Drive shaft from a differential to one rear wheel, which it also carries. Positions are from the wheel's mounting face, outward positive.

- Side gear: internal spline JIS D 2001, 25 × 23 × 1, from −428 to −401.
- Differential neck: 26 mm bore from there to −388.
- Oil seal for 25 mm: −387.5 to −381.5.
- Axle tube: narrowest bore 36 mm.
- Bearing 6205: −81 to −66. The shaft must stop it moving inward.
- A spacer with a 25.1 mm bore, then the hub with a 25.05 mm bore, out to +12. The hub has an 8 mm keyway.
- A 6 mm washer and an M16 × 1.5 nut, 19.6 mm high, clamp all this together.

The parking brake can put 225 N m through the shaft. The wheel loads it with 1.9 kN at −23, three times that on bumps. Corners add 1.15 kN sideways at 225 mm radius. 400 a year.

Torque and wheel load both pass through diameters set by the spline and the bearing, so the steel has to be strong: 42CrMo4 bar, turned, with a hobbed spline and a milled keyway.

The shaft is 465 mm long. The spline takes 26 mm. Behind it a 12 mm neck of 22 mm diameter, just under the tooth roots, lets the hob run out. This is the weakest place in torsion: 225 N m gives about 108 MPa.

A 25 mm land follows for the seal. A sharp step up to it, 1.5 mm high, would cut the seal's lip as the shaft goes in. So the last 4 mm of the neck are a cone that rises from 22 to 25 mm, about 21° to the axis; the hob still clears it. Inside the tube the shaft grows to 32 mm, at least 2 mm clear all round, and its end at −81 is the bearing's shoulder.

From there it is 25.01 mm for a tight bearing. The wheel acts 50.5 mm outside the bearing's middle. With cornering that is 96 + 259 = 355 N m, or 230 MPa; bumps give 190. The keyway begins 26.5 mm further out and sees up to about 240 MPa there, which needs a fatigue test.

The bearing's shoulder at −81 sees about 226 MPa. A sharp inner corner would roughly triple the stress, so the shaft could crack there and lose its wheel. The corner therefore has a radius of 0.8 mm, which the bearing's 1 mm corner clears. This still doubles the stress, so the fatigue test must cover the shoulder too.

The seat ends 1 mm inside the hub's face, so the nut pulls on the hub. A 50 mm keyway, 4 mm deep, drives it.

The part in build123d (millimetres):

```python
"""Half shaft."""

import math
from build123d import *

HUB_X = 440
HUB_NOSE = 12
CARRIER_FACE = -56
CARRIER_T = 10
GEAR_HALF = 62
SHAFT_D = 32
SHAFT_START = 13
SPLINE_L = 26
RUN_OUT = 12
SPLINE_D, SPLINE_TEETH, SPLINE_SHIFT = 25, 23, 0.8  # spline JIS D 2001, 25 x 23 x 1, 20 degrees, flank fit
KEY_W, KEY_L, KEY_Z, AXLE_END = 8, 50, -22, 38
KEY_FLOOR = 8.5
SEAL_LEAD, SHOULDER_R = 4, 0.8  # a cone lifts the seal's lip onto its land; the bearing's corner of 1 clears the radius
CUT = Mode.SUBTRACT


def outline(points, plane=Plane.XY):
    """A face through points (u, v) or (u, v, corner radius)."""
    face = Face(Wire.make_polygon([p[:2] for p in points]))
    for u, v, r in (p for p in points if len(p) > 2):
        face = face.fillet_2d(r, [min(face.vertices(), key=lambda q: math.hypot(q.X - u, q.Y - v))])
    return plane * (face if face.normal_at().Z > 0 else -face)


def spun(points, mode=Mode.ADD):
    """Revolves points (radius, z) about z."""
    revolve(outline(points, Plane.XZ), Axis.Z, mode=mode)


def stepped(start, *steps, bore=False, lead=0.5):
    """The line (radius, z) of a shaft or bore made of steps (diameter, end), with a lead-in on each outside corner."""
    out, way = [], -1 if bore else 1
    for k, (d, end) in enumerate(steps):
        stands = lambda j: not 0 <= j < len(steps) or way * (d - steps[j][0]) > 2 * lead
        out += [(d / 2 - way * lead, start), (d / 2, start + lead)] if stands(k - 1) else [(d / 2, start)]
        out += [(d / 2, end - lead), (d / 2 - way * lead, end)] if stands(k + 1) else [(d / 2, end)]
        start = end
    return out


def turned(outside, inside=None):
    spun(outside + (inside[::-1] if inside else [(0, outside[-1][1]), (0, outside[0][1])]))


def spline(minor, major, play=0):
    """Involute teeth of module 1, drawn with an arc for each flank."""
    pitch, base = SPLINE_TEETH / 2, SPLINE_TEETH / 2 * math.cos(angle := math.radians(20))
    involute = lambda r: math.tan(a := math.acos(base / r)) - a
    half = lambda r: (math.pi / 2 + 2 * SPLINE_SHIFT * math.tan(angle) + play) / SPLINE_TEETH + involute(pitch) - involute(r)
    point = lambda k, r, way: Vector(r, 0).rotate(Axis.Z, math.degrees(math.tau * k / SPLINE_TEETH + way * half(r)))
    radii, edges = (minor / 2, (minor + major) / 4, major / 2), []
    for k in range(SPLINE_TEETH):
        up, down = [point(k, r, -1) for r in radii], [point(k, r, 1) for r in reversed(radii)]
        edges += [Edge.make_three_point_arc(*up), Edge.make_line(up[-1], down[0]), Edge.make_three_point_arc(*down), Edge.make_line(down[-1], point(k + 1, radii[0], -1))]
    return Face(Wire(edges))


HOUSING_END = CARRIER_FACE - CARRIER_T
SPLINE_Z, SEAL_END = SHAFT_START - HUB_X, GEAR_HALF + 10 - HUB_X
HALF_SHAFT = stepped(SPLINE_Z, (SPLINE_D - 0.2, SPLINE_Z + SPLINE_L + RUN_OUT - SEAL_LEAD), (SPLINE_D, SEAL_END), (SHAFT_D, HOUSING_END - 15), (25.01, HUB_NOSE - 1), (16, AXLE_END))  # 6205 on k5
NECK = SPLINE_D - 3, SPLINE_Z + SPLINE_L, SPLINE_Z + SPLINE_L + RUN_OUT
SHOULDER = 25.01 / 2, HOUSING_END - 15  # the inner corner at the bearing


def key_slot(x0, x1, mode):
    with BuildSketch(Plane.YZ.offset(x0)) as s:
        with Locations((0, KEY_Z)):
            SlotOverall(KEY_L, KEY_W, rotation=90)
    extrude(s.sketch, x1 - x0, mode=mode)


with BuildPart() as p:
    turned([(*point, SHOULDER_R) if point == SHOULDER else point for point in HALF_SHAFT])
    spun([(NECK[0] / 2, NECK[1]), (20, NECK[1]), (20, NECK[2]), (SPLINE_D / 2, NECK[2]), (NECK[0] / 2, NECK[2] - SEAL_LEAD)], CUT)
    with BuildSketch(Plane.XY.offset(SPLINE_Z)):
        Circle(15)
        add(spline(SPLINE_TEETH - 2.5 + 2 * SPLINE_SHIFT, SPLINE_D - 0.2), mode=CUT)
    extrude(amount=NECK[1] - SPLINE_Z, mode=CUT)
    key_slot(KEY_FLOOR, 15, CUT)  # DIN 6885, 8 x 7

result = p.part
```
